- Closes the back of a board-mounted potentiometer against dust, and takes the heads of the two rivets that clamp it.
- Datum: shaft axis, and the joint with the housing in front; board face at x -6.5.
- Housing: 9.5 mm wide, x -6.2 to 4.85; sockets 1.2 across and 0.6 deep at (-3.6, 3.7) and (3.6, -3.7).
- Rivets: shanks 1.1 at (-3.6, -3.7) and (3.6, 3.7); heads 1.8 across, 0.35 thick, seated 0.6 mm behind the joint.
- Moving parts: a rotor hub turns 0.2 mm in front of the joint.
- Room behind the joint, rivet heads included: 2.2 mm.
- Load: rivet clamping only. Must insulate, and bear the heat of board soldering.
- 2,000,000 a year, for a cheap product.

With only clamping to carry, a flat plate 0.8 mm thick is enough. It is moulded in glass-filled PBT, which insulates and keeps its shape under the rivets. The tool parts at the inner face, and nothing is undercut.

The rivet heads sit in recesses 0.2 mm deep, which leaves the 0.6 mm that the rivets call for. The heads then stand 0.15 mm proud, so the back takes 0.95 mm of the 2.2 allowed. Each recess is 2 mm wide, for a 1.8 mm head, and runs out to the nearest side.

Two pegs, 1.1 mm across and 0.45 high, enter the housing's sockets without bottoming. With the rivets at the other two corners, the cover cannot turn. The inner face is otherwise flat, so the hub keeps its 0.2 mm of clearance.

On the board side, two feet 1.1 mm wide reach to x -6.5. Between them the edge stays 0.3 mm off the board.

The model, in FreeCAD:

```python
"""Cover. z = 0 is its outer face; the joint with the housing is at z = 0.8, and the pegs point to +z."""

import math

import FreeCAD as App
import Part
from FreeCAD import Vector

WIDTH, BACK_X, FACE_X, BOARD_X, NOTCH_X = 9.5, 4.85, -6.2, -6.5, -5.4
COVER_T = 0.8
CORNER_R, EDGE_R, DRAFT = 0.6, 0.25, 0.5
FOOT_W, COVER_NOTCH_W, HEAD_ROOM_D, HEAD_ROOM_H = 1.1, 2, 2, 0.2
RIVET_X, RIVET_Y, HOLE_D = 3.6, 3.7, 1.2
RIVETS = [(-RIVET_X, -RIVET_Y), (RIVET_X, RIVET_Y)]
PEGS = [(x, -y) for x, y in RIVETS]
PEG_D = 1.1
PEG_H = 0.45
RECESS_R = 1.25
LEAD_IN = 0.2

X, Y, Z = Vector(1, 0, 0), Vector(0, 1, 0), Vector(0, 0, 1)
INSET = COVER_T * math.tan(math.radians(DRAFT))
side_y = WIDTH / 2
foot_y = side_y - FOOT_W
back = BACK_X - CORNER_R
front = BOARD_X + EDGE_R

# corners, counterclockwise: centre, directions to the arc's start and end,
# radius at the joint and at the outer face
plan = [
    (Vector(back, CORNER_R - side_y, 0), -Y, X, CORNER_R, CORNER_R - INSET),
    (Vector(back, side_y - CORNER_R, 0), X, Y, CORNER_R, CORNER_R - INSET),
    (Vector(front, side_y - EDGE_R, 0), Y, -X, EDGE_R, EDGE_R - INSET),
    (Vector(BOARD_X, foot_y, 0), X + Y, X + Y, 0, INSET),
    (Vector(FACE_X, foot_y, 0), Y, X, 0, INSET),
    (Vector(FACE_X, -foot_y, 0), X, -Y, 0, INSET),
    (Vector(BOARD_X, -foot_y, 0), X - Y, X - Y, 0, INSET),
    (Vector(front, EDGE_R - side_y, 0), -X, -Y, EDGE_R, EDGE_R - INSET),
]

faces = []
outer_edges = []
joint_edges = []
up = Z * COVER_T
for i, (c, u, v, r_joint, r_outer) in enumerate(plan):
    # rounded corner
    if u != v:
        slant = Part.LineSegment(c + u * r_outer, c + up + u * r_joint).toShape()
        faces.append(slant.revolve(c, u.cross(v), 90))
        middle = (u + v) * math.sqrt(0.5)
        for base, r, edges in (
            (c, r_outer, outer_edges),
            (c + up, r_joint, joint_edges),
        ):
            if r > 0:
                arc = Part.Arc(base + u * r, base + middle * r, base + v * r)
                edges.append(arc.toShape())

    # flat side up to the next corner
    c2, u2, _, r2_joint, r2_outer = plan[(i + 1) % len(plan)]
    a, b = c + v * r_outer, c2 + u2 * r2_outer
    a_up, b_up = c + up + v * r_joint, c2 + up + u2 * r2_joint
    faces.append(Part.Face(Part.makePolygon([a, b, b_up, a_up, a])))
    outer_edges.append(Part.LineSegment(a, b).toShape())
    joint_edges.append(Part.LineSegment(a_up, b_up).toShape())

faces.append(Part.Face(Part.Wire(outer_edges)))
faces.append(Part.Face(Part.Wire(joint_edges)))
cover = Part.Solid(Part.Shell(faces))

notch_d = NOTCH_X - FACE_X
cover = cover.cut(
    Part.makeBox(
        2 * notch_d,
        COVER_NOTCH_W,
        HEAD_ROOM_H,
        Vector(FACE_X - notch_d, -COVER_NOTCH_W / 2, 0),
    )
)

# recesses for the rivets' heads
for x, y in RIVETS:
    r = HEAD_ROOM_D / 2
    end_y = y + math.copysign(2 * RECESS_R, y)
    arc = Part.Arc(
        Vector(x - r, y, 0),
        Vector(x, y - math.copysign(r, y), 0),
        Vector(x + r, y, 0),
    )
    sides = Part.makePolygon(
        [
            Vector(x + r, y, 0),
            Vector(x + r, end_y, 0),
            Vector(x - r, end_y, 0),
            Vector(x - r, y, 0),
        ]
    )
    recess = Part.Face(Part.Wire([arc.toShape()] + sides.Edges))
    cover = cover.cut(recess.extrude(Z * HEAD_ROOM_H))
for x, y in RIVETS:
    cover = cover.cut(Part.makeCylinder(HOLE_D / 2, COVER_T, Vector(x, y, 0)))

for x, y in PEGS:
    cover = cover.fuse(Part.makeCylinder(PEG_D / 2, PEG_H, Vector(x, y, COVER_T)))
peg_edges = [e for e in cover.Edges if e.BoundBox.ZMin > COVER_T + PEG_H - 0.01]
cover = cover.makeChamfer(LEAD_IN / 2, peg_edges)

result = cover
Part.show(result)
```
